One side of a robot's wrist hangs on a reducer. The other side needs a journal, through which a belt-driven shaft also enters the wrist. Heights count outward from the wrist's centre.

- Wrist block: face at 38, 44 bore, six M4 on a 53 circle.
- Forearm: a 63 bore from 40 outward, through which the piece goes in; in it, a holder that begins at 48, with a ball bearing 40 × 52 × 7 at 50 to 57; about 0.7 kN at peak.
- Shaft: 10 mm, in two ball bearings 10 × 22 × 6 at 30 to 36 and 53 to 59. A mitre gear on its inner end pushes both ways; end play 0.05 at most.
- A pulley turns from 62.7 outward. Its belt must stay free of the wrist's grease; a 10 × 17 × 3 lip seal is available.
- Yearly need: 400.

Journal and shaft bearings must share one axis, or belt and gears run out of line. I therefore make both in one hollow piece of C45, turned, with journal, pilot and bore ground.

A 44 mm pilot centres it in the wrist block. The 61 mm flange is 4 thick, and clears the forearm's bore by 1 mm all round. Beyond it the body drops to 44, which leaves 1 mm beside the M4 heads, and then to the 40 mm journal. The 44 step is the shoulder for the forearm's bearing. Between journal and bore 9 mm of steel remain, so 0.7 kN hardly bends it.

The 22 mm bore is open from the inside and ends in a shoulder at 59. Bearings and a spacer go in against it, and a circlip in a 23 mm groove holds them. Each bearing may be 0.12 narrow and the circlip 0.06 thin, 0.3 in all, so the spacer comes over length and is faced at assembly to leave 0.05 of end play at most. The gear's thrust can then shift the mesh no further. Outside the shoulder a 17 mm seat takes the lip seal. The piece ends at 62.2, half a millimetre short of the pulley.

The model, in CadQuery:

```python
"""Trunnion."""

import cadquery as cq

PILOT_PLAY = 0.02
SEAT = 0.012
SMALL_SEAT = 0.004

SHAFT_D = 10
FORK_HALF = 57
WRIST_HALF = 38
QUILL_NOSE = 27
TRUNNION_D, TRUNNION_FOOT, TRUNNION_FLANGE, SUPPORT_BEARING = 44, QUILL_NOSE, 42, 50
INNER_BEARING = 30
PULLEY_FOOT = 59
QUILL_BORE = 22 - SMALL_SEAT
SHAFT_SEAL, SEAL_TOP = (SHAFT_D, 17, 3), PULLEY_FOOT + 3.2  # it keeps the grease from the belts
SEALED_BORE = [(QUILL_BORE, PULLEY_FOOT), (SHAFT_SEAL[1], PULLEY_FOOT), (SHAFT_SEAL[1], SEAL_TOP - 0.3), (SHAFT_SEAL[1] + 0.6, SEAL_TOP)]
TRUNNION_OUTSIDE = [(TRUNNION_D - 1, TRUNNION_FOOT), (TRUNNION_D - PILOT_PLAY, TRUNNION_FOOT + 1), (TRUNNION_D - PILOT_PLAY, WRIST_HALF), (61, WRIST_HALF), (61, TRUNNION_FLANGE),
                    (44, TRUNNION_FLANGE), (44, SUPPORT_BEARING), (40 + SEAT, SUPPORT_BEARING), (40 + SEAT, FORK_HALF), (39, FORK_HALF + 1), (39, SEAL_TOP)]
TRUNNION_INSIDE = [(23, TRUNNION_FOOT), (QUILL_BORE, TRUNNION_FOOT + 0.5), *SEALED_BORE]
CIRCLIP_T = 1
CIRCLIP_GROOVE = (23, INNER_BEARING - CIRCLIP_T, INNER_BEARING + 0.1)

# corners (diameter, height) of the section, up the outside and down the inside
section = [(d / 2, z) for d, z in TRUNNION_OUTSIDE + TRUNNION_INSIDE[::-1]]

groove_d, groove_z0, groove_z1 = CIRCLIP_GROOVE
groove = cq.Workplane("XY", origin=(0, 0, groove_z0)).circle(groove_d / 2).extrude(groove_z1 - groove_z0)

result = (
    cq.Workplane("XZ")
    .polyline(section)
    .close()
    .revolve(360, (0, 0), (0, 1))
    .cut(groove)
    .copyWorkplane(cq.Workplane("XY", origin=(0, 0, TRUNNION_FLANGE)))
    .polarArray(53 / 2, 30, 360, 6)
    .hole(4.5, TRUNNION_FLANGE - WRIST_HALF)
)
```
